This cover closes the right latch bay of a polycarbonate wafer-box door. Millimetres from the door face's centre, x outward, y up.
- Bay: 16.5 deep (13.5 at its edge), x 48.5 to 176.4, y ±147.4. Its ribs end 2.6 below the face. Wall and floor may be adapted.
- Key slot 14 high, 5.3 wide at (129, 0).
- A 9 mm port pin, 12 deep, at (70, 105) locates the door. A 50 mm vacuum cup surrounds it. The 2.5 skin beside the bay may be recessed.
- Breather opening, 10 wide, at (70, -105).
- Two bolts slide 8 along x 129 on 3 mm cross pins, 11.65 deep, ends 22 to 26 from that line. Inner pins run y ±110 to ±118, outer ones ±136 to ±144, rising 1.4. The cover guides them from above, against 16 N per bolt.
- Two flat arms, 44 wide, tops 9.9 deep, drive the bolts from a cam behind the key slot, top 2.7 deep. The cover keeps arms and cam down.
- -40 to 60 °C; washed; no metal or glue.
- 100,000 a year.

The vacuum cup decides the outline. The bay's straight edge passes 21 mm from the pin, but the cup reaches 25 mm, so a seam there would leak. A round ear of 28.5 mm radius carries the smooth face past it. The ear is 1.3 mm thick and leaves 1.2 mm of the door's skin beneath.

The pin's hole is blind, so the cup holds its vacuum. It is round, to locate the door, and narrows from 9.4 to 9.2 mm at its floor.

The plate is 2.5 mm thick. Ribs under it form the upper tracks for the bolts' pins, 0.1 mm above them. Their ramps push the outer pins down again as the bolts withdraw, so no spring is needed to level them.

Injection-moulded PC matches the door's expansion. Seven clips hold the three outer edges.  The inner edge has no clips; three ribbed posts press into sockets near it, one of them round the pin's hole.

The part in FreeCAD (millimetres):

```python
"""Right cover. Origin in the middle of the door's face, x outward, z out of the door; y points down, so the brief's y changes sign here."""

import math
import FreeCAD as App
import Part
from FreeCAD import Vector

DRAFT = 0.6
SLOPE = math.tan(math.radians(DRAFT))
PLAY, CRUSH = 0.25, 0.1  # clearance of sliding pieces; interference on each rib of a pressed post
DOOR_W = 365
DOOR_H = 307
DOOR_R = 22
KEY_X = 129
KEY_SLOT = (5.3, 14)
PIN_X, PIN_Y, PIN_HOLE, PIN_DEPTH, PIN_BOSS = 70, 105, 9.4, 12, 15.5
LEAD_IN, EAR_T = 0.5, 1.3  # chamfer for the port's keys and pins; a cover's ear under the vacuum cup
SKIN, RIB = 2.5, 1.6
ROOM = 6.1
TRACK_Z = -13.5
CHANNEL_X = 46
SUCTION_R = 28
CLIP_X, CLIP_Y, CLIP_W, CLIP_Z, CLIP_TAPER = (62, 92), (-118, 0, 118), 12, -10.5, 5
POSTS = [(78, 18, 4, 4), (78, -18, 4, 4), (PIN_X, -PIN_Y, PIN_BOSS, 12)]  # a cover's pressed posts: x, y, bore, ribs
ARM_W = 44
ARM_T = 3.5
ARM_Z = TRACK_Z + 0.1
ARM_TOP, GUIDE_X = ARM_Z + ARM_T, ARM_W / 2 + PLAY + 0.1
CAM_R = 35
LOCKED_R = 29
OPEN_R = 21
STROKE = LOCKED_R - OPEN_R
HINGE_Y = 118
HINGE_Z = ARM_Z + ARM_T / 2
BOLT_PIN = 3
BEARING_Y = 102
BAY_RIB_Y = 96
RIDER = 26
TILT = 3
RIDER_Y, RIDER_RISE = HINGE_Y + RIDER * math.cos(math.radians(TILT)), RIDER * math.sin(math.radians(TILT))
VENT_HOLE = 8
DOWN = Vector(0, 0, -1)


def rounded(width, height, radius, centre=Vector(0, 0, 0)):
    """The outline of a rounded rectangle about its centre."""
    arcs = []
    for i, (sx, sy) in enumerate(((1, 1), (-1, 1), (-1, -1), (1, -1))):
        middle = centre + Vector(sx * (width / 2 - radius), sy * (height / 2 - radius), 0)
        arcs.append(Part.makeCircle(radius, middle, Vector(0, 0, 1), 90 * i, 90 * i + 90))
    edges = []
    for i, arc in enumerate(arcs):
        edges += [arc, Part.makeLine(arc.Vertexes[-1].Point, arcs[(i + 1) % 4].Vertexes[0].Point)]
    return Part.Wire(edges)


def door_line(inset):
    """The door's outline, drawn in by inset."""
    return rounded(DOOR_W - 2 * inset, DOOR_H - 2 * inset, DOOR_R - inset)


def drafted(axis, *rows):
    """A drafted block through rectangles: (place along the axis, from and to along each of the other two axes)."""
    def corner(at, u, v):
        return Vector(*{"x": (at, u, v), "y": (u, at, v), "z": (u, v, at)}[axis])

    rims = [
        Part.makePolygon([corner(at, u0, v0), corner(at, u1, v0), corner(at, u1, v1), corner(at, u0, v1), corner(at, u0, v0)])
        for at, u0, u1, v0, v1 in rows
    ]
    return Part.makeLoft(rims, True, True)


def rib(x0, x1, y0, y1, root, tip):
    """A rib along z; its sizes hold at the tip."""
    lean = abs(tip - root) * SLOPE
    (x0, x1), (y0, y1) = sorted((x0, x1)), sorted((y0, y1))
    return drafted("z", (root, x0 - lean, x1 + lean, y0 - lean, y1 + lean), (tip, x0, x1, y0, y1))


def boss(radius, root, tip):
    """A drafted pin that points down; its radius holds at the tip."""
    height = root - tip
    return Part.makeCone(radius + height * SLOPE, radius, height, Vector(0, 0, root), DOWN)


def ribbed_post(radius, ribs, root, tip):
    """A post that points down; its corners, at radius, are the ribs that crush in its hole."""
    chamfer = 0.4
    flat = radius * math.cos(math.pi / ribs)
    lean = (root - tip) * SLOPE
    rims = []
    for z, inset in ((root, 0), (tip + chamfer, lean - chamfer * SLOPE), (tip, lean + chamfer)):
        r = (flat - inset) / math.cos(math.pi / ribs)
        angles = [2 * math.pi * i / ribs for i in range(ribs)]
        points = [Vector(r * math.cos(a), r * math.sin(a), z) for a in angles]
        rims.append(Part.makePolygon(points + points[:1]))
    return Part.makeLoft(rims, True, True)


def clip_places():
    """Where a cover's clips stand on the door's edge wall; their x points outward."""
    ends = [
        App.Placement(Vector(x, side * (DOOR_H / 2 - ROOM), 0), App.Rotation(Vector(0, 0, 1), 90 * side))
        for x in CLIP_X for side in (1, -1)
    ]
    return ends + [App.Placement(Vector(DOOR_W / 2 - ROOM, y, 0), App.Rotation()) for y in CLIP_Y]


def bearing_cuts(way, far):
    """Takes a side bearing's rib back to the track of the bolt's pins, a level and then a ramp: way is 1 for the lower tracks in the door's bay, -1 for the cover's."""
    foot, end, track = HINGE_Y + RIDER - STROKE, DOOR_H / 2 - ROOM, HINGE_Z - way * (BOLT_PIN / 2 + 0.1)
    top = track + RIDER_RISE * (end - foot) / (RIDER_Y - foot)
    x0, x1 = KEY_X - GUIDE_X - 2, KEY_X + GUIDE_X + 2
    cuts = []
    for side in (1, -1):
        cuts.append(drafted("x", *[(x, side * (BEARING_Y - 0.2), side * foot, track, far) for x in (x0, x1)]))
        cuts.append(drafted("y", *[(side * y, x0, x1, z, far) for y, z in ((foot, track), (end, top))]))
    return cuts


def clip_span(x, low):
    """The room between a clip's edges, which widens toward the plate."""
    rows = []
    for z in (low, 0):
        e = (z - CLIP_Z) * math.tan(math.radians(CLIP_TAPER))
        rows.append((z, x, 3 + e, -CLIP_W / 2 - e, CLIP_W / 2 + e))
    return drafted("z", *rows)


section = [(-2, -1), (-PLAY, -1), (-PLAY - 0.1, CLIP_Z), (0.55, CLIP_Z), (0.55, CLIP_Z - 0.5), (-0.7, TRACK_Z + 0.2), (-1.7, TRACK_Z + 0.2), (-2, -1)]
clip = Part.Face(Part.makePolygon([Vector(x, -CLIP_W, z) for x, z in section])).extrude(Vector(0, 2 * CLIP_W, 0))
clip = clip.common(clip_span(-3, TRACK_Z))

cover = Part.Face(door_line(ROOM + PLAY)).extrude(DOWN * SKIN)
cover = cover.cut(Part.makeBox(DOOR_W, DOOR_H, 4 * SKIN, Vector(CHANNEL_X + SKIN + PLAY - DOOR_W, -DOOR_H / 2, -2 * SKIN)))
key_slot = Part.Face(rounded(*KEY_SLOT, 0.5, Vector(KEY_X, 0, SKIN)))  # SEMI E62 key slot
cover = cover.cut(key_slot.extrude(DOWN * 3 * SKIN))
cover = cover.cut(Part.makeCylinder(VENT_HOLE / 2 + 1, 3 * SKIN, Vector(PIN_X, PIN_Y, -2 * SKIN)))

# an ear over the door's skin beside the bay, so that no seam crosses the vacuum cup's land
cover = cover.fuse(Part.makeCylinder(SUCTION_R + 0.5, EAR_T, Vector(PIN_X, -PIN_Y, -EAR_T))).removeSplitter()

for (x, y), radius in (((PIN_X, PIN_Y), SUCTION_R), ((KEY_X, 0), CAM_R)):  # fine rings round the vent and the key
    base = Vector(x, y, -0.4)
    ring = Part.makeCylinder(radius, 0.4, base).cut(Part.makeCylinder(radius - 1.5, 0.4, base))
    cover = cover.cut(ring)

for side in (1, -1):
    for across in (1, -1):  # the side bearings' upper halves
        cover = cover.fuse(rib(KEY_X + across * GUIDE_X, KEY_X + across * (GUIDE_X + RIB), side * (BEARING_Y + 0.5), side * (DOOR_H / 2 - ROOM - 0.5), -1, HINGE_Z))
for tool in bearing_cuts(-1, TRACK_Z):
    cover = cover.cut(tool)
for side in (1, -1):
    for y in (64, BAY_RIB_Y):  # these hold the arm down
        cover = cover.fuse(rib(KEY_X - 18, KEY_X + 18, side * y, side * (y + RIB), -1, ARM_TOP + 0.2))

for place in clip_places():
    cover = cover.fuse(clip.transformed(place.toMatrix()))
for x, y, bore, ribs in POSTS:
    cover = cover.fuse(ribbed_post(bore / 2 + CRUSH, ribs, -SKIN, -9).translated(Vector(x, y, 0)))

# Hole for the port's pin of 9 (SEMI E62), 9.2 at its floor; blind, so that the vacuum cup round the pin seals
pin = Vector(PIN_X, -PIN_Y, 0)
cover = cover.fuse(boss(PIN_BOSS / 2 - 0.6, -9, -PIN_DEPTH - 2).translated(pin))
floor_r = PIN_HOLE / 2 - PIN_DEPTH * math.tan(math.radians(0.5))
cover = cover.cut(Part.makeCone(PIN_HOLE / 2, floor_r, PIN_DEPTH, pin, DOWN))

depth = LEAD_IN + 0.2
cover = cover.cut(Part.makeCone(PIN_HOLE / 2 + LEAD_IN, PIN_HOLE / 2 + LEAD_IN - depth, depth, pin, DOWN))
rims = [
    rounded(KEY_SLOT[0] + 2 * grow, KEY_SLOT[1] + 2 * grow, 0.5 + grow, Vector(KEY_X, 0, z))
    for z, grow in ((0, LEAD_IN), (-depth, LEAD_IN - depth))
]
cover = cover.cut(Part.makeLoft(rims, True, True))

result = cover
Part.show(result)
```
